- Carries the two folding blades of a drone's pusher propeller at 12,000 rpm.
- Datum: the shaft's axis and the 14 mm shoulder that the part sits on.
- From the shoulder a 6 mm stud stands aft; its thread starts 9 mm out and takes a nut. A 2 mm drive pin, 5 mm off the axis, stands 4 mm proud.
- Blades: root 8 mm thick, 3 mm pivot square to the shaft, tip 121 mm from the pivot. The propeller must measure about 282 mm across.
- An open blade stops with a flat shoulder that lies 4.2 mm inboard of its pivot. It folds aft by up to 97°.
- Each blade pulls outward with 570 N. Together they push 30 N forward; peak torque is 0.75 N m.
- Outdoors, with dust and grass.
- 200 a year.

Spin sets the loads and balance sets the accuracy, so the part is milled from aluminium 6061-T6, with outline and pivots cut in one set-up, bore and pin hole in another. Each fork is then cut from its own end of the bar, which leaves its floor flat right into the corners. Cut along the shaft, even a 3 mm cutter would leave radii of 1.5 mm there, and hold the square-edged root 1 mm off its stop.

The diameter fixes the pivots: 282 / 2 - 121 = 20 mm from the axis. The body is a bar 50 x 10 mm with round ends, 14 mm high. Slots 8.2 mm wide take the 8 mm roots and leave two cheeks of 2.9 mm. Each cheek carries 285 N. Beside the 3.1 mm hole, (10 - 3.1) x 2.9 = 20 mm² remains, so the stress is 14 MPa.

The slots' floors lie 4.2 mm inboard of the pivots and serve as the stops for the open blades.

A 6.1 mm bore fits the stud, and 10 mm of thickness puts the nut on thread. The drive pin enters a 2.2 mm hole; at peak torque it pushes with 0.75 / 0.005 = 150 N.

The model, in FreeCAD:

```python
"""Yoke. Its y points forward along the shaft from the middle of the bar, so that the shoulder lies at y = 5; the floors of its forks stop the blades."""

import FreeCAD as App
import Part
from FreeCAD import Vector

FAR = 200  # length of a cut that goes right through
PIVOT_X = 20
YOKE_T = 10
YOKE_H = 14
PIVOT_D, YOKE_BORE, YOKE_PIN_HOLE = 3.1, 6.1, 2.2
BLADE_ROOT = 8
HEEL = 4.2
DRIVE_PIN_X = 5


def block(x0, x1, y0, y1, z0, z1):
    """A box between three pairs of faces."""
    corner = Vector(min(x0, x1), min(y0, y1), min(z0, z1))
    return Part.makeBox(abs(x1 - x0), abs(y1 - y0), abs(z1 - z0), corner)


FORK_W = BLADE_ROOT + 0.2

r = YOKE_T / 2
z = -YOKE_H / 2
outline = Part.Wire([
    Part.LineSegment(Vector(-PIVOT_X, -r, z), Vector(PIVOT_X, -r, z)).toShape(),
    Part.Arc(Vector(PIVOT_X, -r, z), Vector(PIVOT_X + r, 0, z), Vector(PIVOT_X, r, z)).toShape(),
    Part.LineSegment(Vector(PIVOT_X, r, z), Vector(-PIVOT_X, r, z)).toShape(),
    Part.Arc(Vector(-PIVOT_X, r, z), Vector(-PIVOT_X - r, 0, z), Vector(-PIVOT_X, -r, z)).toShape(),
])
part = Part.Face(outline).extrude(Vector(0, 0, YOKE_H))

for way in (1, -1):
    part = part.cut(Part.makeCylinder(PIVOT_D / 2, 2 * YOKE_H, Vector(way * PIVOT_X, 0, -YOKE_H)))
    part = part.cut(block(way * (PIVOT_X - HEEL), way * FAR, -YOKE_T, YOKE_T, -FORK_W / 2, FORK_W / 2))

for d, x in ((YOKE_BORE, 0), (YOKE_PIN_HOLE, DRIVE_PIN_X)):
    part = part.cut(Part.makeCylinder(d / 2, 2 * YOKE_T, Vector(x, -YOKE_T, 0), Vector(0, 1, 0)))

result = part
Part.show(result)
```
